The headrest of an exercise carriage hinges up and needs a prop that folds away beneath it.

Datum is the hinge pin. The prop pivots in two clips for 6 mm rod, screwed under the headrest 130 mm from the pin and 2 mm above it when flat. The clips are 14 mm wide and centred 59 mm either side of the middle.

The deck has two grooves, 110 mm long and 14 mm wide, with floors 8 mm below the pin. They lie 82 and 115 mm from it. In the farther one the prop should stand plumb with the headrest at about 24°; the other gives a lower setting.

Folded, it has only the 8 mm gap between headrest and deck. A head and a leaning hand bring 200 N. It gets touched and sweated on. 300 a year.

One bent rod can be pivot, legs and foot together, with nothing to join. I use 6 mm stainless 304, which fits the clips, leaves 2 mm free in the folded gap and needs no coating that the clips would rub off.

At 24° the pivot is 130 × sin 24° + 2 = 55 mm above the hinge pin. Adding 8 mm to the groove floor and taking off the rod's 3 mm radius gives a leg of 60 mm between centre lines.

The foot is 90 mm wide between centres, 96 mm outside, so it drops into the 110 mm groove. At the top, 28 mm ears turn outwards through the clips and stick out beyond them.

With the prop plumb, 100 N per leg and 14 mm between leg and clip centre, the ear bends at 1,400 / 21.2 = 66 MPa.

The lower setting is harder on it. The foot slides against the groove's wall, 78 mm from the pin, the headrest lies at about 13° and the legs meet it at only 23°. 200 N over the clips then pushes along the legs with 200 × 126 / (130 × sin 23°) = 500 N, or 250 N each, and the ear bends at 3,500 / 21.2 = 165 MPa. Annealed 304 yields from about 190 MPa, so it holds, with little to spare.

All four bends have an 8 mm centre-line radius, so one bending tool does the lot. Tumbling takes the burrs off the cut ends.

CAD program (OpenSCAD, mm):

```openscad
/*
Headrest stay, lying folded. The origin is midway along its pivot line in the clips;
the hinge pin is 130 mm from there towards -y and 2 mm lower.
*/

$fn = 96;

STAY_D = 6;
STAY_W = 90;
STAY_L = 60;
STAY_END = 28;
STAY_R = 8;

eps = 0.01;

w = STAY_W / 2;
r = STAY_R;
d = STAY_D;

// Quarter bend about the origin, from +x round to +y
module bend() {
    rotate_extrude(angle = 90)
        translate([r, 0])
            circle(d = d);
}

// End, leg and both bends on the -x side
module stay_side() {
    translate([-w - STAY_END, 0, 0])
        rotate([0, 90, 0])
            cylinder(d = d, h = STAY_END - r + eps);

    translate([-w - r, -r, 0])
        bend();

    translate([-w, -r + eps, 0])
        rotate([90, 0, 0])
            cylinder(d = d, h = STAY_L - 2 * r + 2 * eps);

    translate([-w + r, -STAY_L + r, 0])
        rotate([0, 0, 180])
            bend();
}

union() {
    stay_side();
    mirror([1, 0, 0])
        stay_side();

    // Crossbar
    translate([-w + r - eps, -STAY_L, 0])
        rotate([0, 90, 0])
            cylinder(d = d, h = STAY_W - 2 * r + 2 * eps);
}
```
